A phone clamp's moving jaw runs on two of these, each with a coil spring round it that pulls the jaw shut. Distances are from the jaw's inner end face, into the clamp.

- Jaw: 2.92 mm hole, 7 mm deep, to be held without play for good.
- Clamp case: 3.3 mm guide hole through its end wall, from 0 to 2.5 mm when shut.
- Spring: 3.5 mm bore, 4.5 mm outside; pushes from that wall on the rod's free end, 63 mm from the jaw, with up to 12 N.
- After 33 mm of travel the rod's free end must stop on a wall with a 5 mm opening.
- The space inside the case is 7 mm high.
- The grip of 23 N acts 10.5 mm to the side of the two rods.
- 100,000 a year, handled daily.

Grip bends the rods: 23 N x 10.5 mm shared by two is 120 N mm each, and on a 3 mm rod 120 / 2.65 mm³ = 45 MPa. Hardened steel takes that easily and stays straight when the jaw is pulled askew. I have it cold headed from 23MnB4 wire, which wastes nothing at this number, then hardened and zinc plated.

The shank is 70 mm long: 63 mm to the shoulder and 7 mm in the jaw. At 3 mm it has 0.15 mm a side in the guide and 0.25 mm a side in the spring. In the jaw's hole a knurl, not drawn, stands 0.2 mm over the wire and bites about 0.3 mm. A 0.3 mm chamfer starts it in the hole.

The head is 6.5 mm across and 1.2 mm thick. That covers the spring and the 5 mm opening, and still passes in the 7 mm space.

CAD program (OpenSCAD, mm):

```openscad
// Guide rod. z = 0 is the shoulder under the head, and +z points into the clamp; the jaw's inner end face is at z = -63.

$fn = 96;

ROD_D = 3;
ROD_L = 70;
ROD_HEAD = [6.5, 1.2];
ROD_CHAMFER = 0.3;

rotate_extrude()
    polygon([
        [0, -ROD_L],
        [ROD_D / 2 - ROD_CHAMFER, -ROD_L],
        [ROD_D / 2, -ROD_L + ROD_CHAMFER],
        [ROD_D / 2, 0],
        [ROD_HEAD[0] / 2, 0],
        [ROD_HEAD[0] / 2, ROD_HEAD[1]],
        [0, ROD_HEAD[1]],
    ]);
```
